This hollow gear turns the drive for a robot wrist's tilt axis through 90°. All distances run from the point where the two gear axes cross.

- Mate: an equal mitre gear, module 5, 16 teeth, 25° pressure angle, 14 mm face.
- Two ball bearings, 60 × 95 × 18, carry it in the wrist's neck at 136–154 and 196–214 mm. Shims of 0.5 mm beside them set the backlash.
- The driving shaft has an external spline, module 1, 42 teeth, 25°, and reaches in from 226 to 202 mm.
- Another gear's 20 mm shaft turns inside it, on bearings of 42 mm outside at 40–52 mm and 32 mm outside at 163–170 mm. That shaft carries a 27 mm coupling from 178 mm on.
- It goes in through the neck, whose narrowest bore is 89 mm.
- 27 N m rated, 67 N m peak, 1,180 rpm, in grease.
- 2,000 a year.

Two drives share one neck, so this gear is also the housing for the inner shaft's bearings. I make teeth, journal, bearing seats and spline in one piece, about 198 mm long, which keeps them in line.

The tooth tips measure 86 mm and pass the 89 mm bore. At peak, 67 N m on a mean radius of 35 mm gives 1.9 kN on the teeth, roughly 100 MPa of bending. The 16MnCr5 is case-hardened for wear, and the teeth are lapped with their mate.

Behind the teeth a 68 mm shoulder ends at 135.5 mm, which leaves room for the shims. The journal after it is ground for a press fit in both 60 mm bearings, and a circlip groove at 214.5 mm closes the stack.

Inside, the two bearing seats are joined by a 25 mm bore, which clears the 20 mm shaft. A 45 mm recess before the spline gives the shaping cutter its run-out. The blank is turned and the teeth are milled before hardening.

The part in CadQuery (millimetres):

```python
"""J5 mitre pinion."""

import math
import cadquery as cq

TIGHT = 0.015  # a bearing's pressed ring: m5 on a shaft, N7 in a bore
BEARINGS = {6804: (20, 32, 7), 6004: (20, 42, 12), 6012: (60, 95, 18)}
SHIM = 0.5
CIRCLIP_GROOVE = (57, 2.15)  # DIN 471, for a 60 mm shaft: diameter, width


def journal(number):
    return BEARINGS[number][0] + TIGHT


def housing_bore(number):
    return BEARINGS[number][1] - TIGHT


def polar(radius, angle):
    return radius * math.cos(math.radians(angle)), radius * math.sin(math.radians(angle))


class Gear:
    def __init__(self, module, teeth, pressure=20, backlash=0.07, blank=0):
        self.module = module
        self.teeth = teeth
        self.pressure = pressure
        self.backlash = backlash  # off each gear of a ground pair
        self.pitch_d = module * teeth
        self.tip_d = blank or self.pitch_d + 2 * module  # blank: outside diameter, where the tips are cut back


J5_SPLINE = Gear(1, 42, 25, 0.06, 43.4)
NECK_BORE_X = (-232, -136)
LARGE_MITRE = Gear(5, 16, 25, 0.1)
MITRE_FACE = 14
MITRE_BACK = 48


def half_tooth(gear, radius, backlash):
    """Half the angle that an involute tooth takes at a radius, in degrees."""
    alpha = math.radians(gear.pressure)
    roll = math.acos(min(gear.pitch_d / 2 * math.cos(alpha) / radius, 1))
    return math.degrees((math.pi * gear.module / 2 - backlash) / gear.pitch_d + math.tan(alpha) - alpha - math.tan(roll) + roll)


def spline_bore(spline):
    return spline.pitch_d - 1.4 * spline.module


def spline_socket(spline):
    """The corners of an internal spline."""
    flank = [(r, half_tooth(spline, r, -0.03)) for r in (spline_bore(spline) / 2 - 0.1, spline.pitch_d / 2, spline.tip_d / 2 + 0.1)]
    return [polar(r, 360 * k / spline.teeth + way * half) for k in range(spline.teeth) for way in (-1, 1) for r, half in flank[::-way]]


def steps(start, *lands, bore=False, c=0.5):
    """A stepped contour from lands (diameter, up to z), with a chamfer on each outer corner."""
    sign = 1 if bore else -1
    points, z = [], start
    for k, (d, end) in enumerate(lands):
        free = [not 0 <= n < len(lands) or sign * (lands[n][0] - d) > 2 * c for n in (k - 1, k + 1)]
        points += [(d + sign * 2 * c, z), (d, z + c)] if free[0] else [(d, z)]
        points += [(d, end - c), (d + sign * 2 * c, end)] if free[1] else [(d, end)]
        z = end
    return points


NECK_SPACER = 42
NECK_CLIP_X = NECK_BORE_X[1] - 2 * BEARINGS[6012][2] - NECK_SPACER

MITRE_TIP, MITRE_FORM, MITRE_ROOT = 0.85, -0.6, -1.1  # in modules from the pitch cone; the involute ends at the second


def on_cone(gear, height, share=1.0):
    """Diameter and z of a point on the back cone, so many modules above the pitch cone, scaled toward the apex."""
    rise = height * gear.module * math.sqrt(0.5)
    return round(share * (gear.pitch_d + 2 * rise), 3), round(share * (gear.pitch_d / 2 - rise), 3)


def mitre_toe(gear):
    return 1 - MITRE_FACE / (gear.pitch_d * math.sqrt(0.5))


def mitre_gap(gear, count=7):
    """Points round one tooth gap at the heel, from tip to tip, so many on each involute; the gap is centred on +x."""
    virtual, top = Gear(gear.module, gear.teeth * math.sqrt(2), gear.pressure), MITRE_TIP + 0.1
    corners = []
    for k in range(count):
        h = top + (MITRE_FORM - top) * k / (count - 1)
        angle = math.sqrt(2) * (180 / virtual.teeth - half_tooth(virtual, virtual.pitch_d / 2 + h * gear.module, gear.backlash))
        d, z = on_cone(gear, h)
        corners.append((*polar(d / 2, angle), z))
    d, z = on_cone(gear, MITRE_ROOT)
    corners.append((d / 2, corners[-1][1] - (MITRE_FORM - MITRE_ROOT) * gear.module * math.tan(math.radians(15)), z))
    return corners + [(x, -y, z) for x, y, z in reversed(corners)]


def mitre_blank(gear, lands, bores):
    """The turned blank, from its outside and its bore as lands (diameter, up to z)."""
    toe = mitre_toe(gear)
    heel = on_cone(gear, MITRE_ROOT - 0.2)
    front = on_cone(gear, MITRE_ROOT - 0.2, toe)
    outside = [on_cone(gear, MITRE_TIP, toe), on_cone(gear, MITRE_TIP), heel, (heel[0], MITRE_BACK), (lands[0][0], MITRE_BACK), *steps(MITRE_BACK, *lands)[2:]]
    inside = [front, *steps(front[1], *bores, bore=True)]
    profile = [(d / 2, z) for d, z in outside + inside[::-1]]
    return cq.Workplane("XZ").polyline(profile).close().revolve(360, (0, 0, 0), (0, 1, 0))


def mitre_section(gear, share):
    """A tooth gap, so far from the apex toward the heel."""
    d, z = on_cone(gear, 2 * MITRE_TIP)
    *points, peak = [cq.Vector(x, y, z) * (share * gear.pitch_d / (x + z)) for x, y, z in (*mitre_gap(gear), (d / 2, 0, z))]
    left, right = points[:len(points) // 2], points[len(points) // 2:]
    return cq.Wire.assembleEdges([
        cq.Edge.makeSpline(left[:-1]),
        cq.Edge.makeLine(left[-2], left[-1]),
        cq.Edge.makeLine(left[-1], right[0]),
        cq.Edge.makeLine(right[0], right[1]),
        cq.Edge.makeSpline(right[1:]),
        cq.Edge.makeLine(right[-1], peak),
        cq.Edge.makeLine(peak, left[0]),
    ])


def cut_mitre_teeth(body, gear):
    sections = [mitre_section(gear, share) for share in (mitre_toe(gear) - 0.01, 1.01)]
    gap = cq.Workplane(obj=cq.Solid.makeLoft(sections, True))
    for k in range(gear.teeth):
        body = body.cut(gap.rotate((0, 0, 0), (0, 0, 1), (k + 0.5) * 360 / gear.teeth))
    return body


J6_PINION_BEARINGS = (40, 163)  # where the inner shaft's bearings start, a 6004 and a 6804
J6_PINION_SEAT = J6_PINION_BEARINGS[0] + BEARINGS[6004][2]
J5_PINION_SOCKET = (200, 226)


def make_j5_mitre_pinion():
    pinion = mitre_blank(
        LARGE_MITRE,
        [(68, -NECK_BORE_X[1] - SHIM), (journal(6012), J5_PINION_SOCKET[1])],
        [(housing_bore(6004), J6_PINION_SEAT), (36, J6_PINION_SEAT + 2), (25, J6_PINION_BEARINGS[1]),
         (housing_bore(6804), J5_PINION_SOCKET[0] - 6), (spline_bore(J5_SPLINE), J5_PINION_SOCKET[1])],
    )

    # circlip groove on the shaft, and the recess in the bore
    groove_d, groove_width = CIRCLIP_GROOVE
    groove = (
        cq.Workplane("XY", origin=(0, 0, SHIM - NECK_CLIP_X))
        .circle(groove_d / 2 + 6)
        .circle(groove_d / 2)
        .extrude(groove_width)
    )
    recess = cq.Workplane("XY", origin=(0, 0, J5_PINION_SOCKET[0] - 6)).circle(45 / 2).extrude(6)
    pinion = pinion.cut(groove).cut(recess)

    pinion = cut_mitre_teeth(pinion, LARGE_MITRE)

    start = J5_PINION_SOCKET[0] - 3
    socket = (
        cq.Workplane("XY", origin=(0, 0, start))
        .polyline(spline_socket(J5_SPLINE))
        .close()
        .extrude(J5_PINION_SOCKET[1] - start)
    )
    return pinion.cut(socket)


result = make_j5_mitre_pinion()
```
